This open box carries everything in a small indoor robot base on two tracks. Sizes in mm from its middle and underside; y runs rearward.
- Two gearmotors bear inside the side walls, on faces 95 apart. Axis: y -49.5, 15 up. Each has a 9 pilot on the axis, a 4 locator 11 behind it, and M2.5 screws 20.5 behind, 8.75 above and below.
- Wheel hubs turn outside the walls, 100.6 apart.
- Idler axles: M3 screws at y 49.5, 15 up, adjustable 3 back and 1.5 forward.
- A 100 x 139 lid rests on 25 tall M3 standoffs at (±22, ±56).
- Clinch fasteners needing 4.2 holes: (±14, -55.5), (±16, -30.5), (0, -9), (0, 36).
- Rear switch, 15 up: lever 4 x 3, travel 4, M2 screws 19 apart.
- Customers add M3 accessories.

The loaded robot weighs 9 N. We need 3,000 a year, without press dies.

With 95 mm between the gearbox faces and 100.6 mm between the hubs, a wall can be 2.8 mm at most. I use 2.5 mm aluminium 5052-H32, punched on a turret press, folded and anodised.

- The inside bend radius is 2.5 mm, one thickness, the least for this alloy. The side walls are 121 mm long and stop short of the ends, so the corners stay open and need no joining.
- The walls are 27.2 mm high, 0.3 mm below the standoffs' tops, so the lid seats on the standoffs alone.
- Each idler screw gets a 7.7 x 3.2 mm slot for its travel.
- The gearbox's lower screw sits 6.25 mm up, and its hole would cut into the bend. It becomes a slot that runs through the bend into the floor.
- Accessory slots are 3.2 mm wide. The front wall's lowest slots end 0.4 mm above the bend, and the upright one in the middle runs 0.2 mm into it. Folding would distort them if they were punched first, so they are milled after it.

The part in CadQuery (millimetres):

```python
"""Tray."""

import math

import cadquery as cq

BOTH = (1, -1)
WHEELBASE = 99
AXLE_Y = WHEELBASE / 2
DRIVE_Y, IDLER_Y = -AXLE_Y, AXLE_Y
AXLE_Z = 30
FLOOR_Z = 15  # height of the tray's underside in the robot, as AXLE_Z; the tray itself is drawn from z = 0
SHEET = 2.5
BODY_W, BODY_L = 100, 139
STANDOFF_L = 25
WALL_GAP = 0.3  # under the deck, so that it is screwed down on the standoffs alone
TRAY_H = SHEET + STANDOFF_L - WALL_GAP
BEND_R = 2.5  # inside; one thickness is the least for this alloy
BEND_OUT = BEND_R + SHEET
FLOOR_X, FLOOR_Y = BODY_W / 2 - BEND_OUT, BODY_L / 2 - BEND_OUT  # where the bends start
SIDE_L = 121  # the side walls stop short, which leaves the corners open
END_BEND_L = 94
RELIEF = SHEET  # width of the slots at the ends of the side bends
STANDOFFS = [(sx * 22, sy * 56) for sx in BOTH for sy in BOTH]
SLOT_W, SLOT_LONG, SLOT_SHORT, SLOT_UPRIGHT = 3.2, 12, 7, 5.4  # accessory slots and holes take M3
M3_CLEAR, M25_CLEAR, M2_CLEAR = 3.4, 2.9, 2.4
CLINCH_HOLE = 4.2  # for self-clinching M3 nuts and standoffs
TAKE_UP, LET_OUT = 3, 1.5  # each idler slides this far back and forward in its slot, to suit its track's length
PITCH = 8  # of the accessory pattern
AXLE_H = AXLE_Z - FLOOR_Z
ROWS = [AXLE_H + PITCH * k for k in (-1, 0, 1)]  # in the walls, above the underside
UPRIGHT_ROWS = [AXLE_H + 7.5 * k for k in (-1, 0, 1)]
MOUNTS = [(-20.5, s * 8.75) for s in BOTH]
PILOT_D = 9
LOCATOR_X = -11
LOCATOR_D = 4
CELL_PITCH = 15
HOLDER_Y = 13.5
HOLDER_SCREWS = [(0, s * 1.5 * CELL_PITCH) for s in BOTH]
BOARD_Y = -45.5
BOARD_SCREWS = [(s * x, y) for s in BOTH for x, y in ((14, -10), (16, 15))]
BOARD_POSTS = [(x, BOARD_Y + y) for x, y in BOARD_SCREWS]
SWITCH_LEVER = (4, 3, 6)
SWITCH_TRAVEL = 4
EAR_PITCH = 19
SWITCH_WINDOW = (SWITCH_LEVER[0] + SWITCH_TRAVEL + 1, SWITCH_LEVER[1] + 1)
SWITCH_SCREWS = [(s * EAR_PITCH / 2, 0) for s in BOTH]
FRONT_OPENINGS = [
    *[(s * 40, z, SLOT_LONG, SLOT_W, 0) for s in BOTH for z in ROWS],
    *[(s * 20, z, length, SLOT_W, 0) for s in BOTH for z, length in zip(ROWS, (SLOT_LONG, SLOT_SHORT, SLOT_LONG))],
    *[(0, z, SLOT_UPRIGHT, SLOT_W, 90) for z in UPRIGHT_ROWS],
]
REAR_OPENINGS = [
    *[row for row in FRONT_OPENINGS if row[0] and row[1] > ROWS[0]],
    *[(x, AXLE_H, M2_CLEAR, M2_CLEAR, 0) for x, _ in SWITCH_SCREWS],
]
MOUNT_Y, MOUNT_LOW, MOUNT_HIGH = DRIVE_Y - MOUNTS[0][0], AXLE_H + MOUNTS[1][1], AXLE_H + MOUNTS[0][1]
MOUNT_SLOT_X = FLOOR_X - SHEET / 2  # the lower screw's hole runs as a slot through the bend, to this centre in the floor
SIDE_OPENINGS = [
    (IDLER_Y + (TAKE_UP - LET_OUT) / 2, AXLE_H, SLOT_W + TAKE_UP + LET_OUT, SLOT_W, 0),  # idler's screw
    (DRIVE_Y, AXLE_H, PILOT_D + 0.2, PILOT_D + 0.2, 0),  # gearbox's pilot
    (DRIVE_Y - LOCATOR_X, AXLE_H, LOCATOR_D + 0.4, LOCATOR_D + 0.4, 0),  # gearbox's locator
    (MOUNT_Y, MOUNT_HIGH, M25_CLEAR, M25_CLEAR, 0),  # gearbox's upper screw, behind the wheel
    *[(0, z, SLOT_UPRIGHT, SLOT_W, 90) for z in UPRIGHT_ROWS[1:]],
    *[(s * 10, ROWS[1], SLOT_W, SLOT_W, 0) for s in BOTH],
]
FLOOR_OPENINGS = [
    *[(x, y, M3_CLEAR, M3_CLEAR, 0) for x, y in STANDOFFS],
    *[(x, y, CLINCH_HOLE, CLINCH_HOLE, 0) for x, y in BOARD_POSTS],
    *[(x, HOLDER_Y + y, CLINCH_HOLE, CLINCH_HOLE, 0) for x, y in HOLDER_SCREWS],
    *[(s * 33.5, 2 * PITCH * k, SLOT_LONG, SLOT_W, 0) for s in BOTH for k in range(-3, 4)],
    *[(s * 12, 2 * PITCH * k, SLOT_LONG, SLOT_W, 0) for s in BOTH for k in range(-1, 4)],
    *[(0, s * 55, SLOT_LONG, SLOT_W, 0) for s in BOTH],
]


def openings(plane, rows):
    """Slots and holes on a plane."""
    for u, v, length, width, angle in rows:
        plane = plane.moveTo(u, v)
        if length > width:
            plane = plane.slot2D(length, width, angle)
        else:
            plane = plane.circle(width / 2)
    return plane


# floor
tray = (
    cq.Workplane("XY")
    .rect(END_BEND_L, 2 * FLOOR_Y)
    .extrude(SHEET)
    .rarray(2 * FLOOR_X + SHEET, 1, 2, 1)
    .rect(SHEET, SIDE_L)
    .cutBlind(SHEET)
    .rarray(2 * FLOOR_X - RELIEF + SLOT_LONG, SIDE_L + RELIEF, 2, 2)
    .slot2D(SLOT_LONG, RELIEF)
    .cutBlind(SHEET)
)

# bends
c = math.sqrt(0.5)
for plane, start, length in (("XZ", FLOOR_X, SIDE_L), ("YZ", FLOOR_Y, END_BEND_L)):
    bend = (
        cq.Workplane(plane)
        .moveTo(start, 0)
        .threePointArc((start + BEND_OUT * c, BEND_OUT * (1 - c)), (start + BEND_OUT, BEND_OUT))
        .lineTo(start + BEND_R, BEND_OUT)
        .threePointArc((start + BEND_R * c, BEND_OUT - BEND_R * c), (start, SHEET))
        .close()
        .extrude(length / 2, both=True)
    )
    tray = tray.union(bend).union(bend.rotate((0, 0, 0), (0, 0, 1), 180))

# walls
walls = (
    cq.Workplane("XY", origin=(0, 0, BEND_OUT))
    .rarray(BODY_W - SHEET, 1, 2, 1)
    .rect(SHEET, SIDE_L)
    .extrude(TRAY_H - BEND_OUT)
    .rarray(1, BODY_L - SHEET, 1, 2)
    .rect(BODY_W, SHEET)
    .extrude(TRAY_H - BEND_OUT)
)
tray = tray.union(walls)

for s, rows in zip(BOTH, (FRONT_OPENINGS, REAR_OPENINGS)):
    end = cq.Workplane("XZ").workplane(offset=s * BODY_L / 2)
    tray = tray.cut(openings(end, rows).extrude(SHEET + 0.1, both=True))

# window for the switch's lever
tray = tray.cut(
    cq.Workplane("XY", origin=(0, BODY_L / 2, AXLE_H)).box(SWITCH_WINDOW[0], 2 * SHEET + 0.2, SWITCH_WINDOW[1])
)

for s in BOTH:
    side = cq.Workplane("YZ").workplane(offset=s * BODY_W / 2)
    tray = tray.cut(openings(side, SIDE_OPENINGS).extrude(SHEET + 0.1, both=True))
    # slot through the bend, with its round end in the floor
    mount_slot = (
        cq.Workplane("YZ", origin=(s * MOUNT_SLOT_X, 0, 0))
        .moveTo(MOUNT_Y, 0)
        .slot2D(2 * MOUNT_LOW + M25_CLEAR, M25_CLEAR, 90)
        .extrude(s * 2 * BEND_OUT)
    )
    round_end = (
        cq.Workplane("XY")
        .moveTo(s * MOUNT_SLOT_X, MOUNT_Y)
        .circle(M25_CLEAR / 2)
        .extrude(BEND_OUT, both=True)
    )
    tray = tray.cut(mount_slot).cut(round_end)

tray = tray.cut(openings(cq.Workplane("XY"), FLOOR_OPENINGS).extrude(SHEET, both=True))

result = tray
```
